A small launcher cradle tilts on this axle, driven by a toothed sector in the middle. Datum: the middle of the axle, distances along it.

- Sector: 7.9 mm thick, centred on the datum, bore 8, with a 3 mm cross pin through hub and axle. Pitch radius 30.
- Two plain bushes, bore 8, centred 23.5 mm to each side, fixed in the frame.
- Cradle webs outside the bushes, 3 mm thick, with outer faces at 29.6 mm and 8.15 mm holes. The left web has M3 threads 8 mm to each side of the axis, in line with the cross pin.
- Torque from sector to cradle: up to 5.8 N m, without play.
- The webs tend to spread under load; the axle must hold them together.
- The axle goes in from the left, through everything.
- Indoors, 2,000 a year.

The axle has to turn in the bushes, drive the left web and tie both webs. One turned piece with a head does all three. Free-cutting steel 11SMnPb30 machines cheaply, and blackening is enough indoors.

The shank is 7.96 mm, a running fit in the bushes. The 23 mm head, 3 mm thick, lies on the left web and has two 3.2 mm holes for screws into its threads. At 16 mm apart they share 5.8 N m as 360 N each, and clamping takes out the play. The shank ends flush with the right web's outer face; an M4 thread there, 11 mm deep, takes a screw and large washer that hold the webs from spreading.

The 3 mm cross hole is the weak place. The sector's tooth load, about 205 N in the middle of a 47 mm span, bends it to 135 MPa at worst, and the torque adds 85 MPa of shear. The steel carries both.

The model, in FreeCAD:

```python
"""Tilt axle; z points left, from its middle to its head. The head and a washer at the other end also keep the cradle's webs from spreading."""

import math
import FreeCAD as App
import Part
from FreeCAD import Vector


def tan(angle):
    return math.tan(math.radians(angle))


PLATE = 3.04
PITCH = {3: 0.5, 4: 0.7, 5: 0.8, 6: 1, 8: 1.25}  # ISO coarse threads
WEB_Y = 26.6
AXLE_D, AXLE_HEAD, AXLE_HEAD_T, AXLE_SCREW = 8, 23, 3, 8
PIN_D = 3
UP, DOWN = Vector(0, 0, 1), Vector(0, 0, -1)
AFT = Vector(-1, 0, 0)


def hole(at, along, d, depth):
    return Part.makeCylinder(d / 2, depth + 1, at - along * 0.5, along)


def tap_drill(m):
    return round(m - PITCH[m] + 0.001, 1)


def tapped(at, along, m, depth):
    """Threads stand at their major diameter; a blind one has three pitches of pilot under it."""
    pilot, floor = tap_drill(m) / 2, depth + 3 * PITCH[m]
    thread = Part.makeCylinder(m / 2, depth + 0.5, at - along * 0.5, along)
    bore = Part.makeCylinder(pilot, floor, at, along)
    tip = Part.makeCone(pilot, 0, pilot / tan(59), at + along * floor, along)
    return thread.multiFuse([bore, tip]).removeSplitter()


WEB_OUT, AXLE_R = WEB_Y + PLATE, AXLE_D / 2 - 0.02
AXLE = [
    Part.makeCone(AXLE_R - 0.4, AXLE_R, 0.4, Vector(0, 0, -WEB_OUT)),
    Part.makeCylinder(AXLE_R, 2 * WEB_OUT - 0.4, Vector(0, 0, 0.4 - WEB_OUT)),
    Part.makeCylinder(AXLE_HEAD / 2, AXLE_HEAD_T, Vector(0, 0, WEB_OUT)),
]
AXLE_HOLES = [hole(Vector(AXLE_R, 0, 0), AFT, PIN_D, 2 * AXLE_R), *(hole(Vector(s * AXLE_SCREW, 0, WEB_OUT + AXLE_HEAD_T), DOWN, 3.2, AXLE_HEAD_T) for s in (1, -1))]
AXLE_END_HOLE = tapped(Vector(0, 0, -WEB_OUT), UP, 4, 11)

axle = AXLE[0].multiFuse(AXLE[1:]).removeSplitter()
for tool in [AXLE_END_HOLE, *AXLE_HOLES]:
    axle = axle.cut(tool)

result = axle
Part.show(result)
```
